- Closes one end of a robot's hollow bridge and holds the bridge's long front cover, which has no other fixing.
- The bridge's end is 128 mm deep and 100 mm high; take its centre as datum.
- M4 threads, 10 mm deep, lie at ±57.5 across the depth and ±43.5 in height. The two rear ones are in the beam, and the two front ones in the cover.
- A sliding strip in the bridge's top must be kept from coming out.
- People pass close by, so nothing may catch a sleeve.
- 400 a year.

- **What it must do:** tie two separate profiles together at their ends. A flat plate with one hole pattern does that, and its holes set the cover's place against the beam.
- **Material and process:** 5 mm 6061 sheet, laser-cut to 128 x 100 mm, then drilled and countersunk, tumbled and powder-coated. It needs no bends or pockets.
- **Thickness:** the countersink for an M4 head is 2.2 mm deep, so 2.8 mm of metal stays under it. A 12 mm screw then has 7 mm in the thread.
- **Heads:** countersunk, so the outer face stays flat and nothing catches.
- **Outline:** the same as the bridge's end, with 2 mm corner radii. It covers the mouth of the strip's channel, so the strip needs no stop of its own.

CAD program (FreeCAD, mm):

```python
"""End plate."""

import FreeCAD as App
import Part
from FreeCAD import Vector

DOWN = Vector(0, 0, -1)
SIDES = (1, -1)
CLEAR = {3: 3.4, 4: 4.5, 5: 5.5, 6: 6.6, 8: 9}  # ISO 273, medium
SUNK_HEAD = 2.24  # ISO 10642 head, in diameters

COLUMN_D = 128
BEAM_H, END_PLATE_T = 100, 5
BEAM_PORT_IN = 6.5  # screw ports at the four corners
END_PLATE_HOLES = [Vector(a * (COLUMN_D / 2 - BEAM_PORT_IN), b * (BEAM_H / 2 - BEAM_PORT_IN), END_PLATE_T) for a in SIDES for b in SIDES]


def drill_countersunk(part, m, places, way, depth):
    """Cuts countersunk holes into the part, from their mouths along the way."""
    d = CLEAR[m]
    head = SUNK_HEAD * m
    for place in places:
        part = part.cut(Part.makeCylinder(d / 2, depth, place, way))
        part = part.cut(Part.makeCone(head / 2, d / 2, (head - d) / 2, place, way))
    return part


plate = Part.makeBox(COLUMN_D, BEAM_H, END_PLATE_T, Vector(-COLUMN_D / 2, -BEAM_H / 2, 0))
corners = [e for e in plate.Edges if abs(e.CenterOfMass.z - END_PLATE_T / 2) < 1e-6]
plate = plate.makeFillet(2, corners)
plate = drill_countersunk(plate, 4, END_PLATE_HOLES, DOWN, END_PLATE_T)

result = plate
Part.show(result)
```
